Two joints of a robot arm are linked by an aluminium tube, and each tube end needs a piece that bolts to a joint: 400 a year.

The joint's face is z = 0 and 116 mm across. It has a pilot bore of 88 mm, 4.5 mm deep, and twelve M4 threads on a 102 mm circle, the first at 15°. A 4 mm dowel stands on that circle at 90°.

The tube begins at z = 6. It is 90 mm outside, with a seat of 84 mm bore, 35 mm long. A 4 mm pin at 270° and z = 30 must fix the angle between joint and tube for good.

The worst moment is 200 N m, in bending or in twist, when a joint's brake stops the arm. Cables with their plugs pass through the middle. The screws must stay reachable with the tube in place, and a cover of 116 mm outside goes over them later.

Bonding suits this joint better than welding, which would soften the alloy and pull the faces out of line. So the piece is a turned 6061 flange with a long spigot.

The spigot is 83.9 mm across, leaving 0.1 mm for adhesive, and 34 mm long. If the whole 200 N m came as twist, the bond would see 200,000 / 42 / (π × 84 × 34) = 0.53 MPa. In bending, the spigot presses on the tube with about 12 MPa. Its bore of 76 mm leaves a 4 mm wall and room for the cables.

A 3 mm pilot of 87.9 mm centres the part on the joint. The flange is 112 mm across and 6 mm thick. On the 102 mm circle the screw heads clear the tube by 2.5 mm, so a key reaches them alongside it. Bending loads each screw with at most 4 × 200,000 / (12 × 102) = 654 N.

The pin's hole is reamed to 3.99 mm, so the pin stays pressed in.

The part in build123d (millimetres):

```python
"""Tube flange."""

import math
from types import SimpleNamespace
from build123d import *

BASE_HEIGHT = 152  # mounting face to J2
UPPER_ARM = 425  # J2 to J3
FOREARM = 395  # J3 to J4
POSE = SimpleNamespace(base=8, foot=45, j1=-54, j2=-28, j3=-90, j4=-4, j5=92, j6=184)  # degrees that each part stands turned on the one before
LARGE_MOTOR_SOCKET = SimpleNamespace(title="Micro-Fit 3.0 header and plug, 8.5 A a contact, 2 x 4, two contacts a phase and two for the thermistor",
                                     plug=(7, 13, 6.4), header=(10, 15.65, 7.4), latch=1.5, pins=(5.5, (-4.5, -1.5, 1.5, 4.5)), pegs=(3, 11.6, (-2.35, 2.35)), grams=2.4)
SMALL_MOTOR_SOCKET = SimpleNamespace(title="Micro-Fit 3.0 header and plug, 8.5 A a contact, 1 x 3", plug=(7, 10, 3.4), header=(10, 12.65, 4.4), latch=1.5, pins=(0, ()), pegs=(3, 11.6, (0,)), grams=1.2)
LARGE = SimpleNamespace(
    name="Large", d=116, front=73, length=139, neck=67,  # barrel, height of the neck's axis, length over the cap, axis to neck face
    ring_bore=97, cap_pcd=110.5, cap_m=2, cap_screw=8, cover_bore=95,
    m=4, bolts=12, pcd=102, pilot=88, out_screw=35, dowel=4, dowel_l=12, dowel_in=5,  # output interface
    seal_seat=113, skirt=111, nose=64, sleeve_d=88, room=106.5, flange_d=100.6,  # bores round output seal, gear, the cartridge's nose and body, and electronics; the cartridge's flange
    key_hole=4.2, trough=8, plate_m=2.5,  # ways for the key to the output screws, width of the trough that their heads draw back into; screws that hold the output plate on a loose joint
    web=5, way=30, way_at=47,  # the wall that the gear is screwed to; width and place of the cable way
    gear_d=110, brim=4, race=19, race_d=90, spline_d=85, spline_w=10, teeth_d=63.5, spline_pcd=77, spline_bolts=16, spline_screw=14, spline_dowel=8,  # size 25 gear
    motor_d=85, stack=17, winding=28, gap_d=63, rotor_bore=51, rim=2.2, floor=2, under_coil=1,
    torque_constant=116,  # of the winding, in mN m for each ampere at the crest of the phase current
    bearing=(30, 42, 7), wave=(35, 0.5, 2), wave_free=4, preload=75,  # bore, outside, width; washer's bore, sheet, fitted height; N
    retainer_d=60, retainer_pcd=52, retainer_m=2.5, retainer_screw=8,
    hub_d=28, flat=13, land_d=25, shaft_bore=22, seal=(35, 6), clip=(26.6, 1.5, 3.2),
    tube_d=21, tube_bore=16, tube_bearing=(20, 27, 4),
    carrier=6.5, carrier_pcd=94, carrier_m=3, small_m=3, brake_d=72, brake_w=17, brake_pcd=64, brake_screw=25,
    post=28, post_pcd=90, post_af=5.5, stud=6, encoder_d=44, encoder_w=4, reader=1.6, collar=5.9, board_d=98,
    motor_cable=4, motor_socket=LARGE_MOTOR_SOCKET, link_at=(41, -11), motor_r=39, lead_r=39, lead_lean=0, lead_notch=8, brake_r=33,
    neck_way=(((71, 0, 73), (-1, 0, 0)), ((53, -5, 88), (-0.55, -0.27, 0.8))),
    gear=25, gear_torque=(87, 140, 204), motor_torque=(1.9, 5.7), brake_torque=2,  # N m: the gear's nominal, lasting and repeated peak torque; the motor's lasting and peak torque
    rated=135, peak=150, grams=(190, 480, 380, 190, 130, 215, 190, 150, 300, 35), bearing_grams=12,  # N m at the joint; grams of gear, motor and brake
)
SMALL = SimpleNamespace(
    name="Small", d=80, front=56, length=101, neck=46,
    ring_bore=65, cap_pcd=73.5, cap_m=2, cap_screw=8, cover_bore=62,
    m=3, bolts=8, pcd=64, pilot=54, out_screw=25, dowel=3, dowel_l=10, dowel_in=4,  # output interface
    seal_seat=75, skirt=73, nose=36, sleeve_d=54, room=69, flange_d=67.6,
    key_hole=3.5, trough=6, plate_m=2,
    web=3.5, way=22, way_at=34,
    gear_d=70, brim=3.5, race=12, race_d=55, spline_d=50, spline_w=6, teeth_d=35.6, spline_pcd=44, spline_bolts=8, spline_screw=8, spline_dowel=6,  # size 14 gear
    motor_d=50, stack=8, winding=16, gap_d=35, rotor_bore=26, rim=1.6, floor=1.5, under_coil=2.5,
    torque_constant=78,
    bearing=(20, 27, 4), wave=(23.5, 0.3, 1.5), wave_free=3, preload=30,
    retainer_d=38, retainer_pcd=31.5, retainer_m=2, retainer_screw=6,
    hub_d=18, flat=8.2, land_d=16, shaft_bore=13.5, seal=(22, 4), clip=(17, 1.2, 2.4),
    tube_d=12.8, tube_bore=10, tube_bearing=(12, 18, 4),
    carrier=6, carrier_pcd=62, carrier_m=2.5, small_m=2.5, brake_d=48, brake_w=11, brake_pcd=42, brake_screw=16,
    post=18, post_pcd=56, post_af=4.5, stud=4, encoder_d=32, encoder_w=3, reader=1, collar=6, board_d=67,
    motor_cable=3, motor_socket=SMALL_MOTOR_SOCKET, link_at=(25, -10), motor_r=27, lead_r=21.5, lead_lean=30, lead_notch=6, brake_r=22,
    neck_way=(((50, 0, 56), (-1, 0, 0)), ((36, -4, 66), (-0.6, -0.28, 0.75))),
    gear=14, gear_torque=(10, 14, 36), motor_torque=(0.25, 0.9), brake_torque=0.25,
    rated=14, peak=28, grams=(55, 150, 90, 45, 35, 40, 43, 33, 85, 12), bearing_grams=3,
)
PLATE_T = 4.5  # output plate's flange
PILOT_L = 3
PILOT_FIT = 0.1
BOND = 0.1
SLEEVE_T = 4.5
CARRIER_SPIGOT = 1.5
CARRIER_SCREW = 16
CAP_T = 3.5
DOWEL_ANGLE = 90
for j in (LARGE, SMALL):  # heights along a joint, each part on the one before
    j.z_race = PLATE_T + j.brim
    j.z_heads = j.z_race + j.race
    j.z_spline = j.z_heads + 1
    j.z_web = j.z_spline + j.spline_w
    j.z_skirt = j.z_heads + j.m + 1
    j.z_seat = j.z_web + j.web
    j.z_floor = j.z_seat + j.m + 0.5
    j.z_retainer = j.z_floor + j.floor
    j.z_bearing = j.z_retainer - j.bearing[2]
    j.z_leads = j.z_retainer + j.under_coil + j.winding
    j.z_carrier = j.z_leads + 1 + CARRIER_SPIGOT
    j.z_sleeve = j.z_carrier - SLEEVE_T
    j.z_stack = j.z_leads - (j.winding + j.stack) / 2
    j.z_brake = j.z_carrier + j.carrier
    j.z_rear_bearing = j.z_brake - 1.5 - j.wave[2] - j.bearing[2]
    j.z_reader = j.z_brake + j.post
    j.z_encoder = j.z_reader - 0.5 - j.encoder_w
    j.z_tube_bearing = j.z_reader + 0.5
    j.z_tube_end = j.z_tube_bearing + j.tube_bearing[2]
    j.z_board = j.z_reader + j.reader + j.collar
    j.z_rim = j.length - CAP_T
    j.z_mouth, j.z_tube, j.z_seal, j.z_cam = 2.5, 4, 11.5, j.z_spline - 1
    j.shoulder_d = round(j.bearing[0] + 0.27 * (j.bearing[1] - j.bearing[0]), 1)  # meets the inner ring only
    j.lip_d = round(j.bearing[1] - 0.3 * (j.bearing[1] - j.bearing[0]), 1)  # meets the outer ring only
    j.coil_room = j.motor_d - 2 * j.rim + 1.8
    j.screw_in, j.carrier_in = j.out_screw - j.z_heads, CARRIER_SCREW - j.carrier - SLEEVE_T
    j.z_trough = j.z_heads + j.m + j.screw_in + 0.5
FOOT_HEIGHT = BASE_HEIGHT - LARGE.front
UPPER_TUBE_D = 90
UPPER_TUBE_BORE = 84
TUBE_FLANGE_D, TUBE_FLANGE_T, TUBE_SPIGOT = 112, 6, 34
UPPER_SPAN = UPPER_ARM - 2 * LARGE.neck
LOCK_PIN_D = 4
UPPER_PIN_AT = 30
LOCK_HOLE_D = LOCK_PIN_D - 0.01
ELBOW_DROP = LARGE.neck
INSULATOR_T = 2  # under the foot, and between adapter and bracket
HUB_H = 40
HUB_LIFT = 1
DECK_TOP = 165
COLUMN_H = 266
DISC_T = 10
DISC_TOP = DECK_TOP + COLUMN_H + DISC_T
METRIC = {2: (0.4, 2.4, 3.8, 1.5), 2.5: (0.45, 2.9, 4.5, 2), 3: (0.5, 3.4, 5.5, 2.5), 4: (0.7, 4.5, 7, 3), 5: (0.8, 5.5, 8.5, 4), 6: (1, 6.6, 10, 5), 8: (1.25, 9, 13, 6)}
FLIP = Rot(180, 0, 0)


def sin(a):
    return math.sin(math.radians(a))


def cos(a):
    return math.cos(math.radians(a))


def polar(r, angles):
    return [(r * cos(a), r * sin(a)) for a in angles]


def bolt_angles(n):
    return [(k + 0.5) * 360 / n for k in range(n)]


def corners(profile):
    """A half section of (diameter, z) corners, with a chamfer worked in where a corner has a third number."""
    out = []
    for k, (d, z, *size) in enumerate(profile):
        if not size:
            out.append((d, z))
            continue
        for other in (profile[k - 1], profile[(k + 1) % len(profile)]):
            share = size[0] / math.hypot((other[0] - d) / 2, other[1] - z)
            out.append((d + (other[0] - d) * share, z + (other[1] - z) * share))
    return out


def outline(points, plane=Plane.XY, radius=0):
    with BuildSketch(plane) as sketch:
        turn = sum(a[0] * b[1] - a[1] * b[0] for a, b in zip(points, [*points[1:], points[0]]))
        Polygon(*(points if turn > 0 else points[::-1]), align=None)
        if radius:
            fillet(sketch.vertices(), radius)
    return sketch.sketch


def half_section(profile):
    return outline([(d / 2, z) for d, z in corners(profile)], Plane.XZ)


def turned(profile):
    with BuildPart() as part:
        revolve(half_section(profile), Axis.Z)
    return part.part


def neck_face(j):
    """The face of a housing's neck: z points out of it, x toward the housing's cap."""
    return Plane((j.neck, 0, j.front), x_dir=(0, 0, 1), z_dir=(1, 0, 0))


def radial(angle, r, z):
    """A place on a cylinder about z, looking outward."""
    return Plane((r * cos(angle), r * sin(angle), z), x_dir=(0, 0, 1), z_dir=(cos(angle), sin(angle), 0)).location


def hole_circle(pcd, angles, z=0):
    return [Pos(x, y, z) for x, y in polar(pcd / 2, angles)]


def output_holes(j, z=0):
    return hole_circle(j.pcd, bolt_angles(j.bolts), z)


def dowel_place(j, z=0):
    return hole_circle(j.pcd, [DOWEL_ANGLE], z)


def bolted_flange(j, profile):
    """A turned piece with the clearance holes and the dowel hole of a joint's output."""
    with BuildPart() as part:
        revolve(half_section(profile), Axis.Z)
        with Locations(output_holes(j)):
            Hole(METRIC[j.m][1] / 2)
        with Locations(dowel_place(j)):
            Hole(j.dowel / 2 + 0.01)
    return part.part


TUBE_FLANGE_PROFILE = [(76, -PILOT_L, 0.5), (LARGE.pilot - PILOT_FIT, -PILOT_L, 0.4), (LARGE.pilot - PILOT_FIT, 0), (TUBE_FLANGE_D, 0), (TUBE_FLANGE_D, TUBE_FLANGE_T, 0.5),
                       (UPPER_TUBE_BORE - BOND, TUBE_FLANGE_T), (UPPER_TUBE_BORE - BOND, TUBE_FLANGE_T + TUBE_SPIGOT, 0.8), (76, TUBE_FLANGE_T + TUBE_SPIGOT, 0.5)]
UPPER_PIN = radial(270, UPPER_TUBE_D / 2, UPPER_PIN_AT)


def pin_hole(d):
    return turned([(0, 1), (d, 1), (d, -10), (0, -10)])


BASE = Pos(0, 0, DISC_TOP) * Rot(0, 0, POSE.base)
HUB_TOP = BASE * Pos(0, 0, HUB_LIFT + HUB_H)
FOOT = HUB_TOP * Pos(0, 0, INSULATOR_T) * Rot(0, 0, POSE.foot)
LARGE_NECK, SMALL_NECK = neck_face(LARGE).location, neck_face(SMALL).location
OUT1 = FOOT * Pos(0, 0, FOOT_HEIGHT)
CASE1 = OUT1 * Rot(0, 0, POSE.j1)
OUT2 = CASE1 * LARGE_NECK
CASE2 = OUT2 * Rot(0, 0, POSE.j2)
TUBE_ENDS = [CASE2 * LARGE_NECK, CASE2 * LARGE_NECK * Pos(0, 0, UPPER_SPAN) * FLIP]
CASE3 = TUBE_ENDS[1] * LARGE_NECK.inverse()
OUT3 = CASE3 * Rot(0, 0, POSE.j3)
PLUG = OUT3 * Plane((FOREARM - SMALL.neck, 0, -ELBOW_DROP), x_dir=(0, 0, -1), z_dir=(-1, 0, 0)).location
CASE4 = PLUG * SMALL_NECK.inverse()
OUT4 = CASE4 * Rot(0, 0, POSE.j4)
CASE5 = OUT4 * SMALL_NECK.inverse()
OUT5 = CASE5 * Rot(0, 0, POSE.j5)
CASE6 = OUT5 * SMALL_NECK.inverse()
OUT6 = CASE6 * Rot(0, 0, POSE.j6)
CASES, OUTS = [CASE1, CASE2, CASE3, CASE4, CASE5, CASE6], [OUT1, OUT2, OUT3, OUT4, OUT5, OUT6]
LARGE.cases, LARGE.outs, SMALL.cases, SMALL.outs = CASES[:3], OUTS[:3], CASES[3:], OUTS[3:]

with BuildPart() as flange:
    add(bolted_flange(LARGE, TUBE_FLANGE_PROFILE))
    add(UPPER_PIN * pin_hole(LOCK_HOLE_D), mode=Mode.SUBTRACT)

result = flange.part
```
